- A robot's camera head turns endlessly round a fixed slip ring. This part makes the ring's rotor turn with the head, and holds the sensor that finds the home position.
- Datum: the pan axis and the top of the fixed disc that carries the slip ring, z = 0.
- The rotor is 10.2 mm in diameter, with two flats 8 mm apart facing ±x from z = 7 to 21. It must not be pushed sideways.
- A home magnet on the disc, 26 mm out along x, ends at z = 3. The sensor has an M8 x 1 barrel and works at 1.5 mm.
- The mount is an upright plate at y = 78, with M3 threads at x = 35 and 45, z = 23. It arrives from +y with this part already on it.
- A motor fills x = -32 to 21, y = 20 to 76, from z = 6 up. A gearbox below reaches z = 5.5.
- Load: the ring's light drag. Dry. 200 a year.

The rotor has to be turned without being bent, so a loose fork suits it better than a clamp. The slot is 9 mm wide on the 8 mm flats, half a millimetre free on each side. It opens toward -y and flares to 11 mm at its mouth, so it finds the rotor as the mounting plate moves in.

One piece of 3 mm 5052, laser-cut with a single bend, does both jobs. It lies at z = 9 to 12, over the gearbox and on the flats. The motor blocks the direct way to the mount, so the 22 mm wide arm runs beside it from x = 29 to 51, 8 mm clear. The fork itself ends at y = 12, before the motor begins.

The sensor's thread is tapped in the sheet, 26 mm from the axis. Three turns and a nut hold it, and screwing it in or out sets its distance from the magnet.

The part in FreeCAD (millimetres):

```python
"""Slip ring fork. Turns the slip ring's rotor with the head, and holds the pan's home sensor.

Here z = 0 lies on the pan axis 85 above the top of the fixed disc, so the brief's z = 9 is -76.
"""

import math

import FreeCAD as App
import Part
from FreeCAD import Vector

Y = Vector(0, 1, 0)
Z = Vector(0, 0, 1)
CLEAR = {3: 3.4, 4: 4.5, 5: 5.5, 6: 6.6, 8: 9}
WALL = 3
HEAD_SEAM = 78
FORK_Z = -76
FORK_SCREWS = [(35, -62), (45, -62)]
HOME_R = 26


def at_y(points, y):
    return [(x, y, z) for x, z in points]


def outline(points):
    """A polygon whose corners are rounded by their third number."""
    corners = [Vector(p[0], p[1], 0) for p in points]
    edges, ends = [], []
    for i, p in enumerate(points):
        corner = corners[i]
        start = end = corner
        if len(p) > 2:
            r = p[2]
            u = (corners[i - 1] - corner).normalize()
            v = (corners[(i + 1) % len(corners)] - corner).normalize()
            half = u.getAngle(v) / 2
            start = corner + u * (r / math.tan(half))
            end = corner + v * (r / math.tan(half))
            middle = corner + (u + v).normalize() * (r / math.sin(half) - r)
            edges.append(Part.Arc(start, middle, end).toShape())
        ends.append((start, end))
        following = corners[(i + 1) % len(corners)]
        if len(points[(i + 1) % len(points)]) > 2:
            q = points[(i + 1) % len(points)]
            u = (corner - following).normalize()
            v = (corners[(i + 2) % len(corners)] - following).normalize()
            following = following + u * (q[2] / math.tan(u.getAngle(v) / 2))
        edges.append(Part.LineSegment(end, following).toShape())
    return Part.Face(Part.Wire(edges))


def holes(points, way, d, depth):
    """Holes that start at these points and go this way."""
    return [Part.makeCylinder(d / 2, depth, Vector(*p), way) for p in points]


x0, x1 = FORK_SCREWS[0][0] - 6, FORK_SCREWS[1][0] + 6
top = FORK_SCREWS[0][1] + 6

# The bent sheet's section, with x along Y and y along Z
section = outline([
    (12, FORK_Z),
    (HEAD_SEAM, FORK_Z, 2 * WALL),
    (HEAD_SEAM, top),
    (HEAD_SEAM - WALL, top),
    (HEAD_SEAM - WALL, FORK_Z + WALL, WALL),
    (12, FORK_Z + WALL),
])
to_yz = App.Placement(Vector(x0, 0, 0), App.Rotation(Vector(1, 1, 1), 120))
sheet = section.transformed(to_yz.toMatrix()).extrude(Vector(x1 - x0, 0, 0))

plate = outline([(x1, -10, 4), (x1, 12), (-11, 12, 4), (-11, -10, 2), (-5.5, -10), (-4.5, -7), (-4.5, 6, 1), (4.5, 6, 1), (4.5, -7), (5.5, -10)])
plate = plate.translated(Vector(0, 0, FORK_Z)).extrude(Z * WALL)

fork = sheet.fuse(plate).removeSplitter()
fork = fork.cut(holes([(HOME_R, 0, FORK_Z)], Z, 8, WALL))  # M8 x 1 sensor barrel
fork = fork.cut(holes(at_y(FORK_SCREWS, HEAD_SEAM), -Y, CLEAR[3], WALL))

result = fork
Part.show(result)
```
